This part is the visible shell of a robot's left arm: shoulder, bent elbow and an open claw, all rigid. It closes over a flat steel back, 0.4 mm thick.

Datum: shoulder axis on the back's outer face, seen from the body, x along the upper arm. The back has discs of 7.55 mm radius at (0, 0), 5.65 at (17.8, 0) and 5.75 at (21.5, 13.8), joined by strips 7.5 and 7.1 mm wide. The claw's mouth opens away from the elbow. Slots 2.3 mm wide lie at (-4.6, 5.5), (-2.5, -6.8), (21.0, -4.2), (14.6, 4.3) and (22.0, 15.8).

Washers and a rivet on the shoulder axis need 7 mm across and 1.3 mm of height inside. The carton's wall is 8.9 mm out from the back. Owners turn the arm by the claw; it slips at about 20 N mm. Make 50,000 a year.

A hollow, rounded form in one piece at this volume is a drawn pressing. I use 0.25 mm DC01, painted, and trim it to leave five tabs, 2 mm wide. They pass the back's slots and fold 1.4 mm flat behind it, so closing needs no fasteners.

Three drums mark the joints. They are 7.2, 5.3 and 5.4 mm in radius, so the back shows an even 0.35 mm rim. The shoulder is 6.1 mm high and the others 5.6 mm, well inside the carton and with ample room over the rivet. The bars between them are 4.9 mm high, so the drums stand out.

Drum edges have 1.3 mm radii, and 0.8 mm fillets join drums and bars, which lets the sheet flow there without tearing. The claw's mouth is tighter, with 0.4 mm corners and 0.6 mm edges on walls up to 5.6 mm deep, and would tear in a single draw. Draw the claw as a full drum first, press the mouth in by stages with wider radii, and strike it to size last; try this on soft tools before the press tools are ordered. Dishes 0.5 to 0.8 mm deep stiffen the flat tops. The claw's mouth is walled all round, so fingers meet no open edge of the shell there. They do meet the back's 0.35 mm rim, which runs round the mouth too, so the back's edge must be free of burrs.

CAD program (CadQuery, mm):

```python
"""Left arm."""

from math import cos, radians, sin, tan
import cadquery as cq

TIN, TIN_TAB_R = 0.25, 0.15
EAR_TAB = 2
ARM_BACK = 0.4
UPPER_ARM, FOREARM, ELBOW_BEND = 17.8, 14.3, 75
DRUMS = {"shoulder": (7.2, 6.1, 4.4, 0.5), "elbow": (5.3, 5.6, 2.8, 0.7), "claw": (5.4, 5.6, 3.1, 0.8)}  # radius, height, dish radius, dish depth
DRUM_EDGE, UPPER_W, FORE_W, BAR_H, BAR_EDGE, BLEND = 1.3, 6.8, 6.4, 4.9, 0.9, 0.8
JAW_AT, JAW_W, JAW_ANGLE, JAW_EDGE, ARM_TAB_L = 2.1, 3, 36, 0.6, 1.4


def polar(r, angle, about=(0, 0)):
    return about[0] + r * cos(radians(angle)), about[1] + r * sin(radians(angle))


ELBOW = (UPPER_ARM, 0)
CLAW = polar(FOREARM, ELBOW_BEND, ELBOW)


def outline(corners):
    """A sketch through corners (u, v) or (u, v, radius)."""
    sketch = cq.Sketch().polygon([c[:2] for c in corners + corners[:1]])
    for c in corners:
        if len(c) > 2:
            corner = cq.selectors.NearestToPointSelector((c[0], c[1], 0))
            sketch = sketch.reset().vertices(corner).fillet(c[2])
    return sketch.reset()


def plane(at, x_way, normal):
    """A workplane at a point of the rim's plane, with its x toward x_way."""
    return cq.Workplane(cq.Plane(origin=(*at, 0), xDir=(*polar(1, x_way), 0), normal=normal))


def tab(width, through, length, t=TIN, r=TIN_TAB_R):
    """A round-ended tab that passes down through other sheet and is folded flat on it, toward +x."""
    straight = through - r
    bend = (r + t, -straight)
    return (
        cq.Workplane("XZ")
        .moveTo(0, 0)
        .lineTo(0, -straight)
        .threePointArc(polar(r + t, 225, bend), (r + t, -through - t))
        .lineTo(r + t + length, -through - t)
        .lineTo(r + t + length, -through)
        .lineTo(r + t, -through)
        .threePointArc(polar(r, 225, bend), (t, -straight))
        .lineTo(t, 0)
        .close()
        .extrude(width / 2, both=True)
        .edges("|Z and >X")
        .fillet(0.45 * width)
    )


def creases(part):
    """The sharp edges above a form's rim."""
    sharp = []
    faces = [(f, f.Edges()) for f in part.faces().vals()]
    for e in part.edges().vals():
        middle = e.positionAt(0.5)
        normals = [f.normalAt(middle).normalized() for f, edges in faces if any(e.isSame(other) for other in edges)]
        if e.BoundingBox().zmax > 0.01 and normals[0].dot(normals[-1]) < 0.995:
            sharp.append(e)
    return part.newObject(sharp)


def jaw(grow):
    """The claw's open mouth."""
    x, half = JAW_AT - grow, JAW_W / 2 + grow * tan(radians(45 - JAW_ANGLE / 2))
    far = half + 6 * tan(radians(JAW_ANGLE))
    mouth = outline([(x, -half, 0.4 + grow), (x + 6, -far), (x + 6, far), (x, half, 0.4 + grow)])
    return plane(CLAW, ELBOW_BEND, (0, 0, 1)).placeSketch(mouth).extrude(2 * BAR_H)


def bar(at, way, length, width, skin):
    half, top, r = width / 2 - skin, BAR_H - skin, BAR_EDGE - skin
    section = outline([(-half, 0), (half, 0), (half, top, r), (-half, top, r)])
    return plane(at, way + 90, (*polar(1, way), 0)).placeSketch(section).extrude(length)


def arm_form(skin):
    """Three drums with dished faces, two lower bars between them, and the claw's mouth."""
    form = bar((0, 0), 0, UPPER_ARM, UPPER_W, skin).union(bar(ELBOW, ELBOW_BEND, FOREARM, FORE_W, skin))
    places = zip(((0, 0), ELBOW, CLAW), DRUMS.values(), (180, ELBOW_BEND / 2 - 90, ELBOW_BEND))
    for at, (r, high, dish, sunk), way in places:
        top, lean = high - skin, skin * tan(radians(17.5))
        section = outline([
            (0, 0),
            (r - skin, 0),
            (r - skin, top, DRUM_EDGE - skin),
            (dish + lean, top, 0.9 - skin),
            (dish + lean - sunk / tan(radians(35)), top - sunk, 0.5 + skin),
            (0, top - sunk),
        ])
        drum = plane(at, way, (*polar(1, way - 90), 0)).placeSketch(section).revolve(360, (0, 0, 0), (0, 1, 0))
        core = cq.Workplane("XY", origin=(*at, 0)).circle(dish + 0.5).extrude(high)
        form = form.cut(core).union(drum)
    form = creases(form).fillet(BLEND + skin)
    form = form.cut(jaw(skin))
    return creases(form).fillet(JAW_EDGE - skin)


def arm_tabs():
    """Where each tab leaves the shell's wall: (x, y), and the way that points inward."""
    rim = lambda at, drum, way: (polar(DRUMS[drum][0], way, at), way + 180)
    return [rim((0, 0), "shoulder", 130), rim((0, 0), "shoulder", -110), rim(ELBOW, "elbow", ELBOW_BEND / 2 - 90), rim(ELBOW, "elbow", ELBOW_BEND / 2 + 89),
            (polar(JAW_AT, ELBOW_BEND, CLAW), ELBOW_BEND + 180)]


def make_right_arm():
    arm = arm_form(0).cut(arm_form(TIN))
    ear = tab(EAR_TAB, ARM_BACK, ARM_TAB_L)
    for at, way in arm_tabs():
        arm = arm.union(ear.rotate((0, 0, 0), (0, 0, 1), way).translate((*at, 0)))
    return arm


result = make_right_arm().mirror("XY")
```
